At each end the load sheave of a 5 t hand chain hoist runs in a bought roller cage, 45 x 50 x 13 mm, and needs an outer track for it in a 60 mm hole of the 6 mm side plate. Measured from the sheave's middle, the sheave's flank is at 21.5 mm, the plate at 26 to 32 mm, and the 45 mm journal ends at 37 mm, and the next turning part begins there or just beyond; fixed bushes come within 35 mm of the axis. At the brake's end two pawl springs of 1.2 mm wire each rest a leg on the track's outside, which must be 60 mm across there, from 32 to 33.5 mm. The track takes 12.3 kN radially, must keep the cage in place and must hold its grease back from a dry friction brake close by, on a hoist left out in rain and dust; yearly need 6,000.

Rollers need a hard, smooth track as long as they are, and a 6 mm plate edge offers neither. The race is therefore turned from 100Cr6, hardened and ground, and extends past the plate on both sides, so that the whole 13 mm cage runs inside it.

Its 60.07 mm body is pressed into the 60 mm hole. The bore is ground to 50.07 mm, because the press fit closes it. Past the plate the body keeps its full diameter, so the pawl springs' legs have their rest. A 66 mm flange on the sheave's side stops the race against the plate. The sheave, 0.3 mm away, can only push it tighter into its seat.

At the outer end a 1.2 mm lip reaches in to 45.5 mm, leaving 0.25 mm round the journal. It keeps the cage from wandering out and holds back the grease. The race ends at 36.5 mm, at least 0.5 mm short of the part that turns next to it.

The part in FreeCAD (millimetres):

```python
"""Bearing race. The lip keeps the cage in, and its grease from the brake."""

import FreeCAD as App
import Part
from FreeCAD import Vector

RACE_PRESS = 0.07
INSIDE = 26
SHEAVE_W = 43
JOURNAL = 45
RACE_BORE = 50
RACE_D = 60
RACE_LIP = 35.3
RACE_END = 36.5


def stepped(start, *steps):
    """The outline (r, z) of a shaft from its steps (diameter, end), with chamfered ends."""
    outline = []
    for diameter, end in steps:
        outline += [(diameter / 2, start), (diameter / 2, end)]
        start = end
    (r0, z0), *middle, (r1, z1) = outline
    return [(r0 - 0.6, z0), (r0, z0 + 0.6), *middle, (r1, z1 - 0.6), (r1 - 0.6, z1)]


def turned(outline):
    """A round piece about z from its outline (r, z)."""
    points = [Vector(r, 0, z) for r, z in outline]
    profile = Part.Face(Part.makePolygon(points + points[:1]))
    return profile.revolve(Vector(0, 0, 0), Vector(0, 0, 1), 360)


def lead_in(diameter, mouth, inward):
    return [(diameter / 2 + 0.4, mouth), (diameter / 2, mouth + inward)]


RACE = stepped(SHEAVE_W / 2 + 0.3, (RACE_D + 6, INSIDE), (RACE_D + RACE_PRESS, RACE_END))
RACE_GROUND = RACE_BORE + RACE_PRESS  # the bore closes as the race is pressed in
RACEWAY = [*lead_in(RACE_GROUND, RACE[0][1], 1), (RACE_GROUND / 2, RACE_LIP), (JOURNAL / 2 + 0.25, RACE_LIP), (JOURNAL / 2 + 0.25, RACE_END)]

result = turned([*RACE, *reversed(RACEWAY)])
Part.show(result)
```
